A toy tank's gearbox needs a frame that holds its motor and four gear shafts in line. Measured back from the output axis, at the gearbox's middle plane, three 2.8 mm gear pins lie at 27, 48.6 and 67.8 mm and the motor at 85.3 mm, all 38 mm above the hull's seat; the gear hubs are 31.4 mm long, and the motor sits outside on the left with a 10 mm boss and two M2.5 screws 8 mm above and below its axis, driven from the right. The output clutch arrives assembled, with 9.8 mm journals that turn in bushes of 12.4 mm outside diameter, which two ribs in the hull keep from sliding out, and loads its shaft with up to 46 N; the seat offers 2.9 mm screws 58 and 89 mm back, 9 mm to the right, and 3.4 mm pegs 8 mm to the left. We need 100,000 a year for indoor use.

The shaft distances must hold under 46 N, and both walls must match, so I stamp a channel from 1 mm galvanised sheet in a progressive die. Both cheeks are pierced flat and then folded up. They stand 32 mm apart inside, which leaves the 31.4 mm hubs 0.6 mm of play.

An assembled clutch cannot be threaded into closed holes. Each cheek therefore has a keyhole: a 12.5 mm hole with a 10.4 mm slot open to the front. The 9.8 mm journals pass through the slot. The 12.4 mm bushes, pushed in afterwards, do not, so they lock the clutch in place. They are loose in their holes by 0.1 mm, and the hull's ribs keep them in.

The right cheek has two 6.5 mm holes opposite the motor's screws, which let screws and driver through. In the base one peg hole is round and the other is a slot 1 mm longer, so the pegs locate the frame without fighting over their distance. The base stops short of the clutch, and only the cheeks reach forward.

CAD program (CadQuery, mm):

```python
"""Gearbox frame. A channel that carries the motor and the gears' pins. The clutch enters its keyholes from the front, and two bushes lock it there.
x runs forward, y to the left and z up; the output axis is at x = 260, z = 84, the gearbox's middle plane at y = 0 and the hull's seat at z = 46."""

import cadquery as cq

SCREW_HOLE = 3.6
END_X, END_Z = 260, 84
STAGES = [(0.5, 14, 56), (0.6, 16, 48), (0.8, 12, 42), (1, 12, 42)]
GEAR_XS = [END_X - sum(m * (a + b) / 2 for m, a, b in STAGES[k:]) for k in range(5)]
FRAME_Y, FRAME_T, FRAME_Z = 16, 1, 46
FRAME_X0, FRAME_X1 = 164, 214
FRAME_CHEEK = [(FRAME_X1, 58), (232, 73), (269, 73), (269, 95), (200, 99), (FRAME_X0, 99)]
FRAME_SCREW_XS, FRAME_SCREW_Y, FRAME_PEG_Y, FRAME_PEG_SLOT = (171, 202), -9, 8, 1  # the screws stand clear of the gears
GEAR_PIN_D = 2.8
JOURNAL_D = 9.8
GEARBOX_BUSH_D = 12.4
KEYHOLE_W = JOURNAL_D + 0.6
MOTOR_BOSS_D = 10
MOTOR_SCREW_R = 8
MOTOR_SCREW_D = 2.5


def frame_holes(side):
    """(d, x, z) in the left (1, the motor's) or right (-1) cheek."""
    motor = [(MOTOR_BOSS_D + 0.08, GEAR_XS[0], END_Z)] if side > 0 else []
    screws = [(MOTOR_SCREW_D + 0.3 if side > 0 else 6.5, GEAR_XS[0], END_Z + s * MOTOR_SCREW_R) for s in (1, -1)]
    return [*motor, *screws, *[(GEAR_PIN_D + 0.1, x, END_Z) for x in GEAR_XS[1:4]], (GEARBOX_BUSH_D + 0.1, END_X, END_Z)]


def trough(half_width, z0, radius):
    """A block along x from z0 up, its two lower edges rounded."""
    return (
        cq.Workplane("XY", origin=(FRAME_X0, 0, z0))
        .box(END_X + 20 - FRAME_X0, 2 * half_width, 110 - z0, centered=(False, True, False))
        .edges("|X and <Z")
        .fillet(radius)
    )


outer = FRAME_Y + FRAME_T
side_view = (
    cq.Workplane("XZ")
    .polyline([(FRAME_X0, FRAME_Z), (FRAME_X1, FRAME_Z), *FRAME_CHEEK])
    .close()
    .extrude(outer, both=True)
)
side_view = side_view.edges("|Y").edges(">Z").edges("<X").fillet(4)
side_view = (
    side_view.edges("|Y")
    .edges(cq.selectors.BoxSelector((190, -outer, 50), (280, outer, 110)))
    .fillet(3)
)

frame = (
    trough(outer, FRAME_Z, 2 * FRAME_T)
    .cut(trough(FRAME_Y, FRAME_Z + FRAME_T, FRAME_T))
    .intersect(side_view)
)

for side in (1, -1):
    for d, x, z in frame_holes(side):
        frame = frame.cut(cq.Workplane("XZ", origin=(x, 0, z)).circle(d / 2).extrude(-side * 20))

keyhole = cq.Workplane("XY", origin=(END_X, 0, END_Z)).box(20, 40, KEYHOLE_W, centered=(False, True, True))
frame = frame.cut(keyhole)

# for two screws and the hull's two pegs
seat_holes = (
    cq.Workplane("XY", origin=(0, 0, FRAME_Z))
    .pushPoints([*[(x, FRAME_SCREW_Y) for x in FRAME_SCREW_XS], (FRAME_SCREW_XS[1], FRAME_PEG_Y)])
    .circle(SCREW_HOLE / 2)
    .pushPoints([(FRAME_SCREW_XS[0], FRAME_PEG_Y)])
    .slot2D(FRAME_PEG_SLOT + SCREW_HOLE, SCREW_HOLE)
    .extrude(FRAME_T)
)
frame = frame.cut(seat_holes)

result = frame
```
